We need the rotor blade for the two clockwise rotors (seen from above) of a toy quadcopter, two blades a rotor, 400,000 a year plus spares.

Each blade swings freely on a fixed steel pivot and is thrown out by spinning. Datum: the pivot's axis, z up from the motor's top face. The pivot is 2.6 in diameter and 4.1 high, under a head of 4.4 diameter and 1.1 height. It stands 5.1 from the motor's axis, with the twin blade's pivot opposite. The motor's rim is 9.5 from its axis. The next rotor's axis is 146 away, and the circles should stay 20 apart.

A rotor must lift 0.44 N at 6,600 rpm and 0.71 N at 8,500 rpm, on no more than 8 mN m. Blades will hit walls and grass, and nothing right round the pivot should stand above its head.

Walls and grass decide the material: PA6 bends where a stiffer plastic would snap. It is injection moulded, hub and blade in one.

The blade is 57 mm long, so the rotor sweeps 124 mm and leaves about 22 mm to the next circle. A large, slow rotor takes less power for the same lift. The blade is widest, 14.6 mm in plan, at 24 mm from the pivot. Its pitch falls from about 23° there to 14° at the tip, since the tip moves faster. Thickness goes from 1.4 mm at the root to 0.7 mm at the tip.

The 6.3 mm hub has a 2.8 mm hole, 0.1 mm clear on each side of the pivot. A recess sinks the head, leaving 3.8 mm of hub under it and 0.3 mm of end play, so the blade swings out freely. At full speed some 0.7 g at 27 mm pulls with about 15 N, only 1.1 MPa in the hub's walls.

The model, in build123d:

```python
"""Blade A."""

import math
from functools import cache
from build123d import *

DRAFT = 0.7
PLAY = 0.1
BLADE = [(1.6, -2.3, 3.8, 2.3, 2.9, 1.4), (5.5, -3.9, 5.2, 3.9, 2.0, 1.3), (11, -5.5, 6.3, 6.3, 0.4, 1.2), (17, -6, 6.2, 7.8, -0.6, 1.1),
         (24, -5.9, 5.3, 8.7, -1, 1.0), (33, -5.4, 3.9, 8.5, -0.9, 0.9), (42, -4.5, 2.8, 7, -0.6, 0.8), (50, -3.5, 2.1, 4.6, -0.1, 0.75),
         (57, -2.5, 1.6, 1.6, 0.6, 0.7)]
BLADE_CAMBER = 0.04
BLADE_EDGE = 0.5
HUB_D = 6.3
HUB_H = 5.2
HUB_WAIST_Z = 3.0
PIVOT_HOLE_D = 2.8
PIVOT_L = 4.1
PIVOT_HEAD_D = 4.4


def lean(height, angle=DRAFT):
    return abs(height) * math.tan(math.radians(angle))


def turned(profile, x=0.0, y=0.0):
    """A profile (radius, z) revolved about the upright through x, y."""
    return Pos(x, y) * Solid.revolve(Face(Wire.make_polygon([(r, 0, z) for r, z in profile])), 360, Axis.Z)


def mean_line(row, count=7):
    """Points (y, z) along the middle of a blade section, from the leading to the trailing edge."""
    _, y0, z0, y1, z1, _ = row
    return [(y0 + (y1 - y0) * t, z0 + (z1 - z0) * t + 4 * BLADE_CAMBER * (y1 - y0) * t * (1 - t)) for t in (k / (count - 1) for k in range(count))]


def aerofoil(row):
    x, thickness = row[0], row[5]
    fullness = (0, 0.85, 1, 0.95, 0.75, 0.45, 0)
    upper, lower = ([(x, y, z + side * (BLADE_EDGE + (thickness - BLADE_EDGE) * f) / 2) for (y, z), f in zip(mean_line(row), fullness)] for side in (1, -1))
    steps = list(range(len(fullness)))
    return Wire([Edge.make_spline(upper, parameters=steps), Edge.make_line(upper[-1], lower[-1]), Edge.make_spline(lower[::-1], parameters=steps), Edge.make_line(lower[0], upper[0])])


@cache
def make_blade_a():
    r = HUB_D / 2
    with BuildPart() as blade:
        add(turned([(0, 0), (r - lean(HUB_WAIST_Z), 0), (r, HUB_WAIST_Z), (r - lean(HUB_H - HUB_WAIST_Z), HUB_H), (0, HUB_H)]))
        add(Solid.make_loft([aerofoil(row) for row in BLADE]))
        with Locations((0, 0, HUB_H)):
            CounterBoreHole(PIVOT_HOLE_D / 2, PIVOT_HEAD_D / 2 + 0.15, HUB_H - PIVOT_L + 3 * PLAY)
    return blade.part


result = make_blade_a()
```
